We need a link between a steel drive shaft and a moulded wheel of glass-filled polypropylene on a robotic mower.

- Measured outward from the inner face of the wheel's hub, the shaft is 12 mm across with two flats 9 mm apart, up to a shoulder at 14.5 mm. An M8 thread follows.
- The hub is 21 mm long. A washer, 16 mm outside, and a lock nut go on at its outer face.
- The nut's clamp must not rest on plastic, and the washer must keep the wheel on.
- Torque: 7 N m peak, in both directions. Mean pressure on the plastic: at most 10 MPa.
- The part must stay within 21 mm across.
- It gets wet.
- 60,000 a year.

Driven straight by the shaft's flats, the plastic would see about 23 MPa, more than twice what is allowed. A steel hexagon, 17 mm across flats and 17.5 mm long, brings this down: six half-faces at a lever of 3.3 mm carry 360 N each on 86 mm², about 4 MPa. Its corners lie on 19.6 mm, inside the limit.

The bore follows the shaft's two flats with a little play as far as the shoulder, then narrows to 8.4 mm. The 6.5 mm of steel between shoulder and washer takes the nut's clamp. A round nose, 13 mm across, reaches the hub's outer face; the 16 mm washer overlaps it and holds the wheel.

All steps lie along one axis, so the part can be pressed from powder and sintered with the flats already in it, without machining. Steam blackening closes its pores and slows rust, but does not stop it in the wet: the part also needs oil after the steam, and grease on the shaft's flats when the wheel goes on.

CAD program (CadQuery, mm):

```python
"""Hub insert. z points outward along the axle and counts from the middle of the mower: the hub's inner face lies at z = 177."""

import math
import cadquery as cq

HUB_IN = 177
DRIVE_SHAFT = 12
DRIVE_FLAT = 4.5
SHAFT_SHOULDER = 191.5
NUT_SEAT = 198
INSERT_FLATS = 17
INSERT_STEP = 194.5
INSERT_NOSE = 13


def flatted(d, flat, z0, z1):
    """A shaft or bore with two flats, so far from its axis."""
    base = cq.Workplane("XY", origin=(0, 0, z0))
    return base.circle(d / 2).extrude(z1 - z0).intersect(base.rect(d + 2, 2 * flat).extrude(z1 - z0))


def make_hub_insert():
    """Takes the torque from the shaft's flats, and the nut's clamp against its shoulder. The washer overlaps its nose and keeps the wheel on."""
    return (
        cq.Workplane("XY", origin=(0, 0, HUB_IN))
        .polygon(6, 2 * INSERT_FLATS / math.sqrt(3))
        .extrude(INSERT_STEP - HUB_IN)
        .faces(">Z")
        .workplane()
        .circle(INSERT_NOSE / 2)
        .extrude(NUT_SEAT - INSERT_STEP)
        .faces(">Z")
        .workplane()
        .hole(8.4)
        .cut(flatted(DRIVE_SHAFT + 0.15, DRIVE_FLAT + 0.06, HUB_IN - 1, SHAFT_SHOULDER))
    )


result = make_hub_insert()
```
